The body of a sealed servo, 40 x 20 mm in plan, carries gears, motor and sensor between two screwed covers that meet it at z = 3 and 30 mm (x from its middle, z from the servo's underside). On its centreline stand a 6 mm bore output bearing at x = -10.1, its inner ring resting at z = 24.55, with a sensor below whose 3.5 mm shaft passes up through it; a 2 mm gear pin at 0.9 in a 3.5 mm bush; a 1.5 mm pin at 9.9 under a bell gear 8 mm inside; and a 17 mm motor at 9.45, face at 20.7, whose pinion meets a 14.7 mm wheel on the 2 mm pin. The bearing pushes sideways with up to 520 N, rubber mounts with 4.5 mm necks grip a 2.5 mm flange on 48.5 x 10 mm at z = 26.2, and 5,000 are needed a year.

Four shaft lines must stay true to each other under 520 N, so I mill the body from 6061-T6 billet, from above and below, and anodise it against rain. A deck 2.3 mm thick separates the gears from the motor and carries every lower seat.

The output bearing sits on a post of 5.99 mm with a shoulder at its foot. A 3.8 mm bore lets the sensor's shaft through. The 1.5 mm pin and the motor nearly share an axis, so a tower bridges the motor's pinion and holds the pin above it. At 7.2 mm across, it leaves 0.4 mm inside the bell gear. It is cut back to 7.6 mm from the 2 mm pin's axis, which lets the 14.7 mm wheel pass with 0.25 mm and reach the pinion.

The motor's pocket is 17.1 mm wide and leaves 1.45 mm of side wall, 0.95 behind the cooling grooves. The mounting holes open outward through 2.6 mm slots, so the rubber necks can be squeezed in.

CAD program (CadQuery, mm):

```python
"""Middle case."""

import math
import cadquery as cq

case_l, case_w, case_r = 40, 20, 2
bottom_seam_z = 3
top_seam_z = 30
ear_span, ear_w, ear_r, ear_z, ear_t, ear_blend = 54.4, 18.6, 2, 26.2, 2.5, 5
mount_x, mount_y, mount_d, mount_slot, mount_blend = 48.5, 10, 4.5, 2.6, 0.8  # standard servo bay
groove_count, groove_z, groove_pitch, groove_w, groove_depth = 6, 8.3, 3.1, 1.4, 0.5
groove_short_run, groove_long_run, groove_cutter_d = 5.2, 15.3, 6
corner_x = 17.8
corner_y = 7.8
side_screw_x = -3
side_screw_y = 8
m2 = 2
m2_pitch = 0.4
m16, m16_pitch, m16_clear = 1.6, 0.35, 1.8
tap_depth, tap_drill_depth = 4.4, 5.2
output_x = -10.1
last_centres, middle_centres, first_centres = 11, 9, 8.55
centre_x = output_x + last_centres
end_x, motor_x = centre_x + middle_centres, centre_x + first_centres
end_pin_hole_d = 1.49
end_pin_z = 26.2
bush_d = 3.5
lower_bush_z = 21.3
collar_d = 6.8
journal_d = 5.99
lower_bearing_z = 24.55
chamber_l, chamber_w, deck_z, deck_under_z, ledge_z = 37.4, 17.2, 23, 20.7, 28.4
screw_boss_r, screw_boss_blend = 1.3, 2.1
lip_t = 0.75
lip_r = 1.45
pilot_play = 0.02
lead_in = 0.2
seat_lead_in = 0.3
lip_bevel, lip_bevel_angle = 0.5, 30  # leads the O-ring in, and makes its three-cornered gland with the cover
post_top_z, post_bore_d = 26.85, 3.8
spot_face_d, spot_face_z = 3.4, 22.6
tower_d, tower_top_z, tower_bore_d, tower_bore_z, tower_relief_r, pin_lead_in = 7.2, 28.9, 3.9, 25, 7.6, 0.1
bay_from_x, bay_to_x, bay_w, bay_r, wire_window_z = -17.6, -0.4, 14, 5, 9
mouth_l, mouth_w, mouth_from_x, mouth_r, mouth_top_z = 36.4, 17.2, 8, 1.5, 3.7
motor_pocket_d = 17.1
motor_screw_y = 5.5
motor_boss_d = 4
motor_pilot_l = 1.6
pot_pilot_d = 5
pot_seat_depth = 1.2
pot_screw_x = 6.6
pot_screw_y = 3.5
board_t = 0.8
board_z = 1.7
rail_x, rail_l, rail_w = -2, 12, 0.7
board_top_z = board_z + board_t
notch_w = 5.5
notch_h = 2.95
corner_screws = [(sx * corner_x, sy * corner_y) for sx in (-1, 1) for sy in (-1, 1)]
side_screws = [(side_screw_x, s * side_screw_y) for s in (-1, 1)]
motor_screws = [(motor_x, s * motor_screw_y) for s in (-1, 1)]
pot_screws = [(output_x + pot_screw_x, s * pot_screw_y) for s in (-1, 1)]
mount_holes = [(sx * mount_x / 2, sy * mount_y / 2) for sx in (-1, 1) for sy in (-1, 1)]
lip_bevel_h = lip_bevel / math.tan(math.radians(lip_bevel_angle))
motor_pilot_d = motor_boss_d + pilot_play
groove_runout = math.sqrt(groove_depth * (groove_cutter_d - groove_depth))


def level(z, x=0):
    return cq.Workplane("XY", origin=(x, 0, z))


def rounded_plan(l, w, r):
    return cq.Sketch().rect(l, w).vertices().fillet(r)


def lip_plan(grow=0):
    """The inside of the middle case's top lip."""
    return rounded_plan(case_l - 2 * (lip_t - grow), case_w - 2 * (lip_t - grow), lip_r + grow)


def mouth_room():
    """The recesses at both ends of the middle case's underside that take the spigot."""
    h = mouth_top_z - bottom_seam_z
    return (
        level(bottom_seam_z)
        .slot2D(mouth_l, mouth_w)
        .extrude(h)
        .cut(level(bottom_seam_z).rect(2 * mouth_from_x, case_w).extrude(h))
        .edges("|Z")
        .filter(lambda e: abs(abs(e.Center().x) - mouth_from_x) < 0.01)
        .fillet(mouth_r)
    )


def ears():
    """Both ears: they leave the side faces in an S-blend."""
    root = case_l / 2 - case_r
    return (
        level(ear_z)
        .moveTo(0, case_w / 2)
        .lineTo(root, case_w / 2)
        .tangentArcPoint((root + ear_blend / 2, (case_w + ear_w) / 4), relative=False)
        .tangentArcPoint((root + ear_blend, ear_w / 2), relative=False)
        .lineTo(ear_span / 2 - ear_r, ear_w / 2)
        .tangentArcPoint((ear_span / 2, ear_w / 2 - ear_r), relative=False)
        .lineTo(ear_span / 2, 0)
        .lineTo(0, 0)
        .close()
        .extrude(ear_t)
        .mirror("YZ", union=True)
        .mirror("XZ", union=True)
    )


def keyhole():
    """One mounting hole, blended into the slot that opens it toward +x."""
    return (
        cq.Workplane("XY")
        .circle(mount_d / 2)
        .extrude(ear_t)
        .union(cq.Workplane("XY").box(mount_d, mount_slot, ear_t, centered=(False, True, False)))
        .edges("|Z")
        .filter(lambda e: 0.01 < e.Center().x < mount_d / 2 - 0.01)
        .fillet(mount_blend)
    )


def cooling_groove():
    """One cooling groove: a short and a long run round each end, with the cutter's run-out."""
    short_x, long_x = -case_l / 2 + groove_short_run, -case_l / 2 + groove_long_run
    floor_x, floor_y = case_l / 2 - groove_depth, case_w / 2 - groove_depth
    floor_r, cutter_r = case_r - groove_depth, groove_cutter_d / 2
    end = (
        cq.Workplane("XY")
        .moveTo(short_x, -case_w / 2)
        .radiusArc((short_x - groove_runout, -floor_y), -cutter_r)
        .lineTo(-floor_x + floor_r, -floor_y)
        .radiusArc((-floor_x, -floor_y + floor_r), floor_r)
        .lineTo(-floor_x, floor_y - floor_r)
        .radiusArc((-floor_x + floor_r, floor_y), floor_r)
        .lineTo(long_x - groove_runout, floor_y)
        .radiusArc((long_x, case_w / 2), -cutter_r)
        .lineTo(long_x, case_w / 2 + 1)
        .lineTo(-case_l / 2 - 1, case_w / 2 + 1)
        .lineTo(-case_l / 2 - 1, -case_w / 2 - 1)
        .lineTo(short_x, -case_w / 2 - 1)
        .close()
        .extrude(groove_w / 2, both=True)
    )
    return end.union(end.rotate((0, 0, 0), (0, 0, 1), 180))


def chamber_room():
    """The gear chamber, with a boss at each side screw."""
    h = ledge_z - deck_z
    room = level(deck_z).slot2D(chamber_l, chamber_w).extrude(h)
    for x, y in side_screws:
        outward = cq.Plane(origin=(x, y, deck_z), xDir=(0, y, 0), normal=(0, 0, 1))
        room = room.cut(cq.Workplane(outward).circle(screw_boss_r).extrude(h))
    return (
        room.edges("|Z")
        .filter(
            lambda e: abs(e.Center().x - side_screw_x) < screw_boss_r + 0.1
            and abs(abs(e.Center().y) - chamber_w / 2) < 0.01
        )
        .fillet(screw_boss_blend)
    )


def bay_room(to_x, top_z):
    return (
        level(bottom_seam_z, (bay_from_x + to_x) / 2)
        .placeSketch(rounded_plan(to_x - bay_from_x, bay_w, bay_r))
        .extrude(top_z - bottom_seam_z)
    )


def tower():
    """The tower over the motor pinion, cut back where the first wheel passes."""
    h = tower_top_z - deck_z
    tower_plane = cq.Plane(origin=(end_x, 0, deck_z), xDir=(-1, 0, 0), normal=(0, 0, 1))
    wheel_plane = cq.Plane(origin=(centre_x, 0, deck_z), xDir=(-1, 0, 0), normal=(0, 0, 1))
    wheel = cq.Workplane(wheel_plane).circle(tower_relief_r).extrude(h)
    return cq.Workplane(tower_plane).circle(tower_d / 2).extrude(h).cut(wheel)


def drilled_hole(d, depth):
    """The room of a blind hole with its drill point, from z = 0 down."""
    return (
        cq.Workplane("XZ")
        .polyline([(0, 0), (0, -depth - 0.3 * d), (d / 2, -depth), (d / 2, 0)])
        .close()
        .revolve(360, (0, 0, 0), (0, 1, 0))
    )


def tapped_hole(d, pitch, depth, drilled):
    """The room of a blind tapped hole, from z = 0 down."""
    core = (d - pitch) / 2
    tip = drilled + core * math.tan(math.radians(20))
    return (
        cq.Workplane("XZ")
        .polyline([(0, 0), (0, -tip), (core, -drilled), (core, -depth), (d / 2, -depth), (d / 2, 0)])
        .close()
        .revolve(360, (0, 0, 0), (0, 1, 0))
    )


def rim(part, z, x, d):
    """The circular edge of diameter d round the upright axis at x, at height z."""
    return part.edges("%CIRCLE").filter(
        lambda e: abs(e.radius() - d / 2) < 1e-4 and (e.Center() - cq.Vector(x, 0, z)).Length < 1e-4
    )


case = (
    level(bottom_seam_z)
    .placeSketch(rounded_plan(case_l, case_w, case_r))
    .extrude(top_seam_z - bottom_seam_z)
    .union(ears())
)
for x, y in mount_holes:
    case = case.cut(keyhole().rotate((0, 0, 0), (0, 0, 1), 0 if x > 0 else 180).translate((x, y, ear_z)))

# Lip with the O-ring's bevel, gear chamber, bearing post and tower
case = (
    case.cut(level(ledge_z).placeSketch(lip_plan()).extrude(top_seam_z - ledge_z))
    .cut(level(top_seam_z).placeSketch(lip_plan(lip_bevel)).extrude(-lip_bevel_h, taper=lip_bevel_angle))
    .cut(chamber_room())
)
post = (
    level(deck_z, output_x)
    .circle(collar_d / 2)
    .extrude(lower_bearing_z - deck_z)
    .faces(">Z")
    .workplane()
    .circle(journal_d / 2)
    .extrude(post_top_z - lower_bearing_z)
    .faces(">Z")
    .edges()
    .chamfer(seat_lead_in)
)
case = case.union(post).union(tower())
case = case.cut(level(lower_bush_z, centre_x).circle(bush_d / 2).extrude(deck_z - lower_bush_z))
case = rim(case, deck_z, centre_x, bush_d).chamfer(lead_in)
case = case.cut(drilled_hole(end_pin_hole_d, tower_top_z - end_pin_z).translate((end_x, 0, tower_top_z)))
case = rim(case, tower_top_z, end_x, end_pin_hole_d).chamfer(pin_lead_in)

# From below: the board's rails, mouth, bay, wire window, motor pocket with its pilot, and the grommet's notch
rails = (
    level(board_top_z)
    .pushPoints([(rail_x, s * (bay_w + rail_w) / 2) for s in (-1, 1)])
    .rect(rail_l, rail_w)
    .extrude(bottom_seam_z - board_top_z)
)
case = (
    case.union(rails)
    .cut(mouth_room())
    .cut(bay_room(bay_to_x, deck_under_z))
    .cut(bay_room(motor_x + bay_r, wire_window_z))
    .cut(level(bottom_seam_z, motor_x).circle(motor_pocket_d / 2).extrude(deck_under_z - bottom_seam_z))
    .cut(level(deck_under_z, motor_x).circle(motor_pilot_d / 2).extrude(motor_pilot_l))
    .cut(level(deck_under_z, motor_x).circle(tower_bore_d / 2).extrude(tower_bore_z - deck_under_z))
    .cut(level(deck_under_z, output_x).circle(pot_pilot_d / 2).extrude(pot_seat_depth))
    .cut(level(deck_under_z, output_x).circle(post_bore_d / 2).extrude(post_top_z - deck_under_z))
    .cut(level(bottom_seam_z, -case_l / 2).rect(2 * (case_l / 2 + bay_from_x + 1), notch_w).extrude(notch_h))
)

# Screw holes
m2_hole = tapped_hole(m2, m2_pitch, tap_depth, tap_drill_depth)
m16_hole = tapped_hole(m16, m16_pitch, tap_depth, tap_drill_depth)
for x, y in corner_screws:
    case = case.cut(m2_hole.translate((x, y, ledge_z)))
    case = case.cut(m2_hole.rotate((0, 0, 0), (1, 0, 0), 180).translate((x, y, bottom_seam_z)))
for x, y in side_screws:
    case = case.cut(m16_hole.translate((x, y, ledge_z)))
case = (
    case.cut(level(deck_under_z).pushPoints(motor_screws).circle(m16_clear / 2).extrude(deck_z - deck_under_z))
    .cut(level(deck_under_z).pushPoints(pot_screws).circle(m16 / 2).extrude(deck_z - deck_under_z))
    .cut(level(spot_face_z).pushPoints(motor_screws).circle(spot_face_d / 2).extrude(deck_z - spot_face_z))
)

# Cooling grooves
groove = cooling_groove()
for k in range(groove_count):
    case = case.cut(groove.translate((0, 0, groove_z + k * groove_pitch)))

result = case
```
